- Finds a circuit board's guide hole, and carries a sprung block that the board sits on.
- Datum: the top face of an aluminium beam, z up.
- Beam: a 12 mm bore from z = -18 to 0. Below it is a recess 23 across. At z = -25 two ledges, 18 apart, reach under its sides; its middle stays open. The pin slides here, and must stop after 4 mm of downward travel and at the top.
- Block: 27 thick, underside at z = 22, with a 10 mm bore. An M4 set screw in it presses on the pin at z = 31.
- A coil spring, 13.6 mm inside, pushes the block up from the beam with 90 N.
- Board: a 10.3 mm hole from z = 49 to 57 with a 13 mm mouth, open above. It may arrive 3 mm off.
- Side load with the board on edge: 98 N.
- Dry, clean room air; no grease near boards. 60 a year.

The pin must slide dry in aluminium, so it is turned from brass C360.

- The shank is 11.95 mm in the 12 mm bore, guided over 18 mm.
- A head of 22 x 3 mm in the 7 mm recess leaves exactly 4 mm of travel. It stops the pin at both ends, with no extra parts.
- The shank's shoulder at z = 22 sets the block's height and takes a push from above. The spring lifts the block off it with 90 N, which the set screw must hold: tightened to 1 N m, it presses with about 1 / (0.2 x 0.004) = 1250 N and grips with 2 x 0.15 x 1250 = 375 N. Above it a neck of 9.96 mm fits the block's bore.
- The nose is 9.9 mm and tapers over its last 8 mm to 6 mm. In a 13 mm mouth that catches a board (13 - 6) / 2 = 3.5 mm off, which leaves 0.5 mm for tolerances. A 7 mm tip would reach just 3 mm, edge on edge, and a board 3 mm off could land on it.

98 N acts in the middle of the board's hole, at z = 53. At the beam's face this gives 98 x 53 / 167 mm³ = 31 MPa, and at the neck 98 x 31 / 97 mm³ = 31 MPa as well, so neither section is the weak one.

All diameters are turned in one chucking on a centre, which keeps nose and shank in line.

The part in FreeCAD (millimetres):

```python
"""Guide pin. Slides in the beam, carries the contact block on a set screw, and enters the board's frame. Its head ends the travel both ways. z = 0 lies 143 below the beam's top face."""

import FreeCAD as App
import Part
from FreeCAD import Vector

SLIP, RUNNING = 0.04, 0.05  # a spigot, and a sliding pin, is this much under its bore
BLOCK_Z = (165, 192)
PIN_D = 12
PIN_NOSE = 10
PIN_TOP = 232
PIN_HEAD = (22, 3)
PIN_SEAT = 125
PIN_TAPER = (4, 8)  # the tip is 6 across, and catches a board 3.5 off in its 13 mouth


def turned(points):
    """Revolves a profile of (radius, z) about z."""
    profile = [Vector(r, 0, z) for r, z in points]
    face = Part.Face(Part.makePolygon(profile + profile[:1]))
    return face.revolve(Vector(0, 0, 0), Vector(0, 0, 1), 360)


hole = PIN_NOSE

(head, t), (less, long), shank, neck, nose = PIN_HEAD, PIN_TAPER, (PIN_D - RUNNING) / 2, (PIN_NOSE - SLIP) / 2, (hole - 0.1) / 2
pin = turned([(0, PIN_SEAT - t), (head / 2, PIN_SEAT - t), (head / 2, PIN_SEAT), (shank, PIN_SEAT), (shank, BLOCK_Z[0]), (neck, BLOCK_Z[0]), (neck, BLOCK_Z[1] - 2), (nose, BLOCK_Z[1] - 1),
              (nose, PIN_TOP - long), ((hole - less) / 2, PIN_TOP), (0, PIN_TOP)])

result = pin
Part.show(result)
```
